A geared stepper tilts a camera head through this pinion. It must stay on the shaft for the life of the robot without screw or glue, as the motor sits deep inside. 50,000 a year.

Zero is the motor's mounting face. The shaft is 5 mm, 3 mm over two flats that run from 4 to 10 mm, where it ends. The head's gear sector belongs to a 54-tooth wheel, module 0.6, 25° pressure angle. It is PC-ABS, spans 7.5 to 10.1 mm, and its axis lies 21.75 mm away, which includes 0.15 mm for the play of the head's bearings. Around the shaft the frame leaves a bore of 13.2 mm from 1.9 mm onward, open toward the sector.

Peak torque on the shaft is 0.027 N m, both ways, at under 10 rpm.

Less the bearing play, the centres are 21.6 mm, so the pinion has 18 teeth. It is 12 mm over the tips and fits the 13.2 mm bore. Acetal suits slow, dry running, and moulding forms the flats at no extra cost.

The bore is 0.08 mm tighter than the shaft, flats included. The flats take the torque, and the press fit holds the pinion.

A press fit in plastic relaxes with time, so there is a second safeguard. A flange, 2 mm thick and 12.4 mm across, lies on the motor's side of the sector. If the pinion creeps toward the shaft's end, the flange meets the sector after 1.2 mm and goes no further.

At 5.8 mm long in all, the teeth cover the sector's full width. The peak tooth force is 0.027 / 0.0054 = 5 N, light for this module. A 0.3 mm chamfer at the flange end leads the shaft in.

CAD program (CadQuery, mm):

```python
"""Tilt pinion. The shaft's flats carry the torque; the flange lies behind the sector, so that the pinion can't walk off.

Z = 0 is the flange's end, 4.3 mm from the motor's mounting face; +z runs toward the shaft's end."""

from math import acos, cos, degrees, radians, sin, tan
import cadquery as cq

LEAD_IN = 0.3
PRESS_FIT = 0.08
MODULE, BACKLASH, PRESSURE_ANGLE = 0.6, 0.12, 25
TILT_TEETH = 18
TILT_PINION_W = 5.8
TILT_FLANGE_T = 2
STEPPER_SHAFT_D = 5
STEPPER_FLATS = 3


def teeth_outline(teeth):
    """The outline of an involute spur gear, with a tooth on its x axis."""
    pitch = MODULE * teeth / 2
    base, tip, root = pitch * cos(radians(PRESSURE_ANGLE)), pitch + MODULE, pitch - 1.25 * MODULE
    involute = lambda r: degrees(tan(acos(min(base / r, 1))) - acos(min(base / r, 1)))
    half = lambda r: 90 / teeth - degrees(BACKLASH / 4 / pitch) + involute(pitch) - involute(r)
    point = lambda r, angle: (r * cos(radians(angle)), r * sin(radians(angle)))
    wheel = cq.Workplane("XY").moveTo(*point(root, -half(root)))
    for middle in (k * 360 / teeth for k in range(teeth)):
        wheel = (
            wheel
            .threePointArc(point(pitch, middle - half(pitch)), point(tip, middle - half(tip)))
            .threePointArc(point(tip, middle), point(tip, middle + half(tip)))
            .threePointArc(point(pitch, middle + half(pitch)), point(root, middle + half(root)))
            .threePointArc(point(root, middle + 180 / teeth), point(root, middle + 360 / teeth - half(root)))
        )
    return wheel.close()


def stepper_shaft_section(over=0):
    """The 24BYJ48 stepper's shaft with two flats."""
    return (
        cq.Sketch()
        .circle((STEPPER_SHAFT_D + over) / 2)
        .rect(2 * STEPPER_SHAFT_D, STEPPER_FLATS + over, mode="i")
        .clean()
    )


flange = cq.Workplane("XY").circle(MODULE * (TILT_TEETH / 2 + 1) + 0.2).extrude(TILT_FLANGE_T)
bore = cq.Workplane("XY").placeSketch(stepper_shaft_section(-PRESS_FIT)).extrude(TILT_PINION_W)

pinion = (
    teeth_outline(TILT_TEETH)
    .extrude(TILT_PINION_W)
    .union(flange)
    .cut(bore)
)

# The bore's edges at the flange's end
reach = STEPPER_SHAFT_D / 2 + 0.5
pinion = (
    pinion.faces("<Z")
    .edges(cq.selectors.BoxSelector((-reach, -reach, -1), (reach, reach, 1), boundingbox=True))
    .chamfer(LEAD_IN)
)

result = pinion
```
